On the left flank of the UAV's fuselage an opening gives access to the sockets of the image computer. Please design its hatch.

Take the middle of the opening as datum. The opening is 108 long and 78 high, with corners of 26 radius. Around it runs a raised frame, 2 high, which begins 1 outside the edge. The fuselage skin is 1.3 thick and curves: from the top edge to the bottom edge it falls inward by about 7. Four seats with 2.4 holes lie 4 below the outer surface, 42 fore and aft and 26 above and below the datum.

The hatch must lie flush with the skin, stay on at 35 m/s and in light rain, and come off with a screwdriver. It carries nothing else. 24 a year.

A flat plate would stand off this flank, which falls inward by 7 over the height, so the hatch is a piece of the fuselage's own surface. It is laser-sintered in PA12 and painted; the curve then costs no tool.

It measures 107.2 by 77.2, which leaves a gap of 0.4 all round, and its corners follow the opening's. The wall is 1.3, like the skin beside it. At the four seats it grows inward to bosses 9 across and 4 deep. They stand on the seats and bring the surface level with the fuselage, and they give the countersunk heads of 3 mm screws more depth than the bare wall has.

Twelve small rivet heads are printed on the outside along the edges.

The model, in CadQuery:

```python
"""Round hatch, drawn where it sits on the aircraft: X runs aft from the nose, Y to the right wing, Z up from the floor.
The brief's datum, the middle of the opening, lies at x 622, z 443 on the left flank, where y is about -116."""

import math
import cadquery as cq

SIDES = (1, -1)  # right, left
SEAM = 0.4  # gap round hatches and panels
POD = [(0, 9, 472, 490, (2, 2), 481), (6, 25, 454, 506, (2.1, 2.1), 481), (20, 43, 437, 522, (2.2, 2.2), 481),
       (45, 62, 421, 542, (2.2, 2.4), 483), (80, 79, 409, 562, (2.3, 2.7), 486), (130, 95, 399, 584, (2.5, 3), 490),
       (230, 110, 388, 610, (2.9, 3.6), 497), (360, 117, 367, 626, (3.4, 4), 500), (560, 118, 358, 638, (3.8, 4.5), 500),
       (720, 118, 358, 646, (4, 4.5), 500), (860, 116, 358, 646, (4, 4.5), 500), (990, 107, 374, 634, (4, 4.2), 500),
       (1078, 97, 398, 624, (3.8, 3.6), 500)]
SHELL = 1.3
ROUND_HATCH = (568, 676, 404, 482, 26)  # x0, x1, z0, z1, corner radius
ROUND_HATCH_SCREWS = [(580, 417), (580, 469), (664, 469), (664, 417)]
ROUND_HATCH_RIVETS = [[(590, 476), (654, 476)], [(590, 410), (654, 410)], [(574, 426), (574, 460)], [(670, 426), (670, 460)]]
LUG_SEAT = 4
RIVET_PITCH = 16


def rotor(profile):
    """The solid that a profile of (radius, z) sweeps about Z."""
    return cq.Workplane("XZ").polyline(profile).close().revolve(360, (0, 0, 0), (0, 1, 0)).val()


def contour(x, y0, y1, z0, z1, n, mid, slope=0.026):
    """The outline across X at x; n is 2 for an ellipse and 6 nearly square. Both halves lean in from mid by slope."""
    y, half, edges = (y0 + y1) / 2, (y1 - y0) / 2, []
    for high, power in zip((z1 - mid, z0 - mid), n):
        lean = min(slope * abs(high), 0.6 * half)
        turns = [k * math.pi / 200 for k in range(201)]
        rise = [abs(math.sin(t)) ** (2 / power) if 0 < k < 200 else 0 for k, t in enumerate(turns)]
        fine = [(y + (half - lean * r) * math.copysign(abs(math.cos(t)) ** (2 / power), math.cos(t)), mid + high * r)
                for t, r in zip(turns, rise)]
        run = [0]
        for a, b in zip(fine, fine[1:]):
            run.append(run[-1] + math.dist(a, b))
        between = []
        for k in range(1, 12):
            s = run[-1] * k / 12
            i = max(j for j, length in enumerate(run) if length <= s)
            share = (s - run[i]) / (run[i + 1] - run[i])
            between.append([a + (b - a) * share for a, b in zip(fine[i], fine[i + 1])])
        points = [cq.Vector(x, *p) for p in (fine[0], *between, fine[-1])]
        ways = [cq.Vector(0, -lean, way * high).normalized() * (run[-1] / 12) for way in SIDES]
        edges.append(cq.Edge.makeSpline(points, tangents=ways, parameters=list(range(13)), scale=False))
    return cq.Wire.assembleEdges(edges)


def even(rows, count):
    """Rows at even steps, on curves that pass through the given ones and never overshoot them."""
    steps = [math.hypot(b[0] - a[0], 2 * max(abs(v - u) for u, v in zip(a[1:5], b[1:5]))) for a, b in zip(rows, rows[1:])]
    rates = [[(v - u) / h for u, v in zip(a, b)] for a, b, h in zip(rows, rows[1:], steps)]
    slopes = [rates[0], *([2 * p * q / (p + q) if p * q > 0 else 0 for p, q in zip(a, b)] for a, b in zip(rates, rates[1:])), rates[-1]]
    for i in range(count):
        s, k = i * sum(steps) / (count - 1), 0
        while k < len(steps) - 1 and s > steps[k]:
            s, k = s - steps[k], k + 1
        t, h = s / steps[k], steps[k]
        yield [(1 + 2 * t) * (1 - t) ** 2 * a + t * (1 - t) ** 2 * h * p + t * t * (3 - 2 * t) * b + t * t * (t - 1) * h * q
               for a, b, p, q in zip(rows[k], rows[k + 1], slopes[k], slopes[k + 1])]


def pod(wall=0.0, count=40):
    """A smooth solid along X through the rows of POD; with a wall, the room inside it, less its first section and one longer."""
    rows = list(even([(x, -half, half, z0, z1, *n, mid) for x, half, z0, z1, n, mid in POD], count))
    if wall:
        rows.append([2 * b - a for a, b in zip(*rows[-2:])])
    last, sections = len(rows) - 1, []
    for k in range(1 if wall else 0, last + 1):
        r, a, b = rows[k], rows[max(k - 1, 0)], rows[min(k + 1, last)]
        edges = [r[i] + wall * math.hypot(1, (b[i] - a[i]) / (b[0] - a[0])) * (1 if i % 2 else -1) for i in range(1, 5)]
        x = r[0] + (0.3 if wall and k == last else 0)
        sections.append(contour(x, *edges, r[5:7], r[7]))
    return cq.Solid.makeLoft(sections)


x0, x1, z0, z1, radius = ROUND_HATCH
opening = (
    cq.Workplane("XZ", origin=((x0 + x1) / 2, -60, (z0 + z1) / 2))
    .rect(x1 - x0 - 2 * SEAM, z1 - z0 - 2 * SEAM)
    .extrude(140)
    .edges("|Y")
    .fillet(radius - SEAM)
)
skin = cq.Workplane(obj=pod()).intersect(opening)
flank = skin.faces("<Y").val()


def on_side(x, z):
    """The place on the hatch's skin at x, z, with Z pointing out."""
    ray = cq.Edge.makeLine(cq.Vector(x, -200, z), cq.Vector(x, -100, z))
    point = min((v.Center() for v in ray.intersect(skin.val()).Vertices()), key=lambda p: p.y)
    normal = flank.normalAt(point)
    return cq.Location(cq.Plane(origin=point, normal=normal if normal.y < 0 else normal * -1))


def rivets(a, b):
    """A row of them along a line on the skin."""
    count = max(round(math.dist(a, b) / RIVET_PITCH), 1)
    return [on_side(*(p + (q - p) * (k + 0.5) / count for p, q in zip(a, b))) for k in range(count)]


screws = [on_side(*p) for p in ROUND_HATCH_SCREWS]

# A rivet's head; printed with the hatch
rivet = rotor([(0, -0.6), (1.7, -0.6), (1.7, 0.2), (0.9, 0.7), (0, 0.7)])

# The seat and clearance hole of a flush screw
d, depth, above = 3, LUG_SEAT + 1, 3
countersink = rotor([(0, -depth), (0.57 * d, -depth), (0.57 * d, -0.55 * d), (1.16 * d, 0.04 * d), (1.16 * d, above), (0, above)])

lug = cq.Solid.makeCylinder(9 / 2, LUG_SEAT + 3, cq.Vector(0, 0, -LUG_SEAT))
room = pod(SHELL).cut(*[lug.moved(at) for at in screws])

result = skin.cut(cq.Workplane(obj=room))
for row in ROUND_HATCH_RIVETS:
    for at in rivets(*row):
        result = result.union(cq.Workplane(obj=rivet.moved(at)))
for at in screws:
    result = result.cut(cq.Workplane(obj=countersink.moved(at)))
```
